In a tube mixer, this tie keeps a circling arm from turning with the motor. It joins two upright pins of 5 mm diameter whose centres are 25 mm apart. One is fixed and has 6 mm of height between its faces; the other, with 8.7 mm, sits on the arm, has a 6.6 mm head and swings about 3 mm to each side of the line between them, 50 times a second. The force along the tie, from drag and from the arm's own inertia, is up to 3 N in either direction. It must have no play and make no noise, without lubrication, through 2,500 hours of running, at 5 to 40 °C inside a housing. The mixer uses one, and 10,000 are built each year.

450 million swings without grease rule out a joint that slides. A strap that bends has nothing to wear loose, so this is one piece of natural rubber, chosen for its resistance to flexing fatigue and pressed in a simple mould.

The eyes are 4.5 mm and are stretched over the 5 mm pins, 11 percent. They grip without play and the rubber takes up the turning. Each has 2.25 mm of wall, thin enough to pass over the 6.6 mm head. The height of 5.7 mm leaves 0.3 mm between the fixed pin's faces.

Between the eyes the strap is 3.5 mm wide. A swing of 3 mm over 25 bends it about 7 degrees each way at the fixed pin. The pull gives only 3 / (3.5 × 5.7) = 0.15 MPa. Radii of 3 mm lead the strap into the eyes, where the bending gathers. The flexing life still has to be proved on test.

The part in CadQuery (millimetres):

```python
"""Link. A rubber strap. Its eyes are stretched over the two pins, so that it bends and nothing rubs or knocks."""

import cadquery as cq

LINK = 25
LINK_H = 5.7
LINK_STRETCH = 0.5
PIVOT_D = 5

eyes = [(0, 0), (LINK, 0)]
strap = cq.Workplane("XY").box(LINK, 3.5, LINK_H, centered=(False, True, False))
link = (
    cq.Workplane("XY")
    .pushPoints(eyes)
    .circle(PIVOT_D / 2 + 2)
    .extrude(LINK_H)
    .union(strap)
    .edges("|Z")
    .edges(cq.selectors.BoxSelector((1, -5, -1), (LINK - 1, 5, LINK_H + 1)))
    .fillet(3)
    .faces(">Z")
    .workplane(origin=(0, 0, 0))
    .pushPoints(eyes)
    .hole(PIVOT_D - LINK_STRETCH)
)

result = link
```
